Housing of a drum-brake wheel cylinder: fluid inside drives two pistons apart. Datum: bore axis and mid-length, x along the bore, y toward the backplate, z down. 100,000 a year.

- Pistons: 20.55 mm, 0.09 mm play before coating. Their seals, with lips about 22 mm across when free, work 4 to 17.3 mm from mid-length; 16 mm noses meet there.
- Plate, 2 mm thick, at y 21: M6 bolts at x ±17.5, z -11.5; 16.2 mm locating hole at z 10.5, where an M10 x 1 pipe nut enters (ISO 4038); 12 mm opening at z -10.5.
- Bleed screw in that opening: M7 x 1, 116° cone sealing on a 2.5 mm rim; hexagon starts 16 mm from the rim.
- Boots: bead 3 mm wide, 26.1 mm bore, from x ±24 outward; sleeve 30.5 mm.
- 7 MPa, proof 20; brake fluid, salt.
- Within z ±22; 0.13 kg.

The mass limit rules out iron: about 40 cm³ would weigh 0.29 kg, against 0.11 kg in aluminium 6061-T6. A seamless hollow extrusion gives barrel and mounting block in one outline. It is sawn, milled, turned and honed.

The bore is 20.64 mm in a 32 mm barrel, which puts the hoop stress at 48 MPa at proof. Each mouth opens to 22.9 mm over 2 mm, so the seal lip enters without catching an edge. The turned ends have 27.5 mm grooves that stretch the boot beads by 5%.

A 16 mm boss, 8 mm high, locates in the plate and holds the inlet. The 3.3 mm inlet drilling and 2.5 mm bleed drilling open at mid-length, clear of the lips. The bleed port's floor puts the screw's hexagon 3 mm off the face, 1 mm behind the plate.

That port leaves 1.4 mm of wall to the bore, and the bolt threads 1.5 mm to the block's ends. Both need testing.

CAD program (OpenSCAD, mm):

```openscad
// Body, in the brief's axes: -Z is up on the car. In the names, TOP is the +Z side and BOTTOM the -Z side.

$fn = 96;

BORE = 20.64;  // 13/16 inch, honed to Ra 0.4
BORE_LEAD = 2;  // the mouth is 1.3 mm wider than the seal's free lip
BORE_LEAD_ANGLE = 30;
BARREL_D = 32;
BLOCK_L = 44;
BODY_L = 63;  // guides the pistons up to the end of the boots' sleeves
FACE_Y = 21;  // bore axis to mounting face
BLOCK_TOP = 19;
BLOCK_BOTTOM = 17.5;
LAND_W = 3.5;
FLARE_ANGLE = 35;
BOTTOM_Y = 7;  // the -Z side is flat from here on: a full wall round bolts and bleed port
BOTTOM_ANGLE = 20;
BLEND_R = 6;
LAND_R = 3;
COLLAR_D = 30.5;
COLLAR_L = 2;
GROOVE_D = 27.5;  // takes the boot's bead
GROOVE_W = 3;
EDGE = 0.4;  // chamfer of turned and milled edges
BOSS_D = 16;  // locates in the backplate
BOSS_H = 8;
PORT_Z = 10.5;  // axis of the boss and the inlet
SINK = 0.3;  // countersink of the tapped holes
DRILL_POINT = 118;
TAP_LEAD = 2;  // pitches of unfinished thread below each full length
BOLT_D = 6;  // two M6 bolts through the backplate
BOLT_PITCH = 1;
BOLT_SPACING = 35;
BOLT_Z = -11.5;
BOLT_THREAD_L = 9;
BOLT_DEPTH = 12.5;
INLET_D = 10;  // ISO 4038 port M10 x 1 for a flared 4.75 mm pipe
INLET_PITCH = 1;
INLET_THREAD_L = 7.25;  // ISO 4038: full thread, and depth to the seat's rim
INLET_DEPTH = 10;
FEED_D = 3.3;  // ISO 4038: inlet drilling and flare seat
INLET_SEAT_ANGLE = 115;
BLEED_Z = -10.5;  // its drilling meets the top of the bore as fitted
BLEED_D = 7;  // M7 x 1
BLEED_PITCH = 1;
BLEED_THREAD_L = 8.5;
BLEED_DEPTH = 12;
VENT_D = 2.5;  // bleed drilling and the screw's seat
BLEED_SEAT_ANGLE = 120;
DRILLING_END_Y = 1;  // both drillings end in the bore
BOOT_X = BLOCK_L / 2 + COLLAR_L;
BOSS_Y = FACE_Y + BOSS_H;

end = BODY_L / 2;
lead = BORE_LEAD * tan(BORE_LEAD_ANGLE);
land_y = FACE_Y - LAND_W;
drop = land_y * tan(FLARE_ANGLE);
rise = BOTTOM_Y * tan(BOTTOM_ANGLE);
eps = 0.01;

// Length of a drill's point, or of another cone.
function point_length(d, angle = DRILL_POINT) = d / 2 / tan(angle / 2);

// A blind, countersunk, tapped hole from the origin toward -Y.
module port(d, pitch, thread_l, depth, floor_angle) {
    core = d - pitch;
    rotate([-90, 0, 0])
        rotate_extrude()
            polygon([
                [0, eps],
                [0, -depth - point_length(core, floor_angle)],
                [core / 2, -depth],
                [core / 2, -thread_l - TAP_LEAD * pitch],
                [d / 2, -thread_l],
                [d / 2, -SINK],
                [d / 2 + SINK, 0],
                [d / 2 + SINK, eps]
            ]);
}

// Section of the mounting block, with Y to the right and Z up
module block_profile() {
    intersection() {
        hull() {
            polygon([
                [0, rise - BLOCK_BOTTOM],
                [FACE_Y, -BLOCK_BOTTOM],
                [FACE_Y, BLOCK_TOP],
                [0, BLOCK_TOP - drop]
            ]);
            translate([BOTTOM_Y + BLEND_R * tan(BOTTOM_ANGLE / 2), BLEND_R - BLOCK_BOTTOM])
                circle(r = BLEND_R);
            translate([land_y + LAND_R * tan(FLARE_ANGLE / 2), BLOCK_TOP - LAND_R])
                circle(r = LAND_R);
        }
        // The land's rounding is wider than the land: keep the mounting face flat
        translate([0, -BLOCK_BOTTOM])
            square([FACE_Y, BLOCK_BOTTOM + BLOCK_TOP]);
    }
}

// A barrel that flares into the mounting block
module barrel_and_block() {
    rotate([90, 0, 90])
        linear_extrude(height = BLOCK_L, center = true)
            offset(r = -BLEND_R)
                offset(delta = BLEND_R) {
                    circle(d = BARREL_D);
                    block_profile();
                }
}

// Turned ends with the boot grooves
module ends() {
    rotate([0, 90, 0])
        rotate_extrude()
            difference() {
                polygon([
                    [0, -end],
                    [COLLAR_D / 2 - EDGE, -end],
                    [COLLAR_D / 2, EDGE - end],
                    [COLLAR_D / 2, end - EDGE],
                    [COLLAR_D / 2 - EDGE, end],
                    [0, end]
                ]);
                for (side = [1, -1])
                    translate([GROOVE_D / 2, side * (BOOT_X + GROOVE_W / 2) - GROOVE_W / 2])
                        square([COLLAR_D, GROOVE_W]);
            }
}

// Inlet boss
module boss() {
    translate([0, FACE_Y, PORT_Z])
        rotate([-90, 0, 0]) {
            translate([0, 0, -eps])
                cylinder(d = BOSS_D, h = BOSS_H - EDGE + eps);
            translate([0, 0, BOSS_H - EDGE])
                cylinder(r1 = BOSS_D / 2, r2 = BOSS_D / 2 - EDGE, h = EDGE);
        }
}

// Bore with its lead-ins
module bore() {
    rotate([0, 90, 0])
        rotate_extrude()
            polygon([
                [0, -end - eps],
                [BORE / 2 + lead, -end - eps],
                [BORE / 2 + lead, -end],
                [BORE / 2, BORE_LEAD - end],
                [BORE / 2, end - BORE_LEAD],
                [BORE / 2 + lead, end],
                [BORE / 2 + lead, end + eps],
                [0, end + eps]
            ]);
}

// Drilling from a port into the middle of the bore
module drilling(d) {
    rotate([-90, 0, 0])
        rotate_extrude()
            polygon([
                [0, DRILLING_END_Y - point_length(d)],
                [d / 2, DRILLING_END_Y],
                [d / 2, FACE_Y],
                [0, FACE_Y]
            ]);
}

difference() {
    union() {
        barrel_and_block();
        ends();
        boss();
    }

    bore();

    // Ports and bolt holes
    translate([0, BOSS_Y, PORT_Z])
        port(INLET_D, INLET_PITCH, INLET_THREAD_L, INLET_DEPTH, INLET_SEAT_ANGLE);
    translate([0, FACE_Y, BLEED_Z])
        port(BLEED_D, BLEED_PITCH, BLEED_THREAD_L, BLEED_DEPTH, BLEED_SEAT_ANGLE);
    for (side = [1, -1])
        translate([side * BOLT_SPACING / 2, FACE_Y, BOLT_Z])
            port(BOLT_D, BOLT_PITCH, BOLT_THREAD_L, BOLT_DEPTH, DRILL_POINT);

    // Drillings from the ports into the middle of the bore
    translate([0, 0, PORT_Z])
        drilling(FEED_D);
    translate([0, 0, BLEED_Z])
        drilling(VENT_D);
}
```
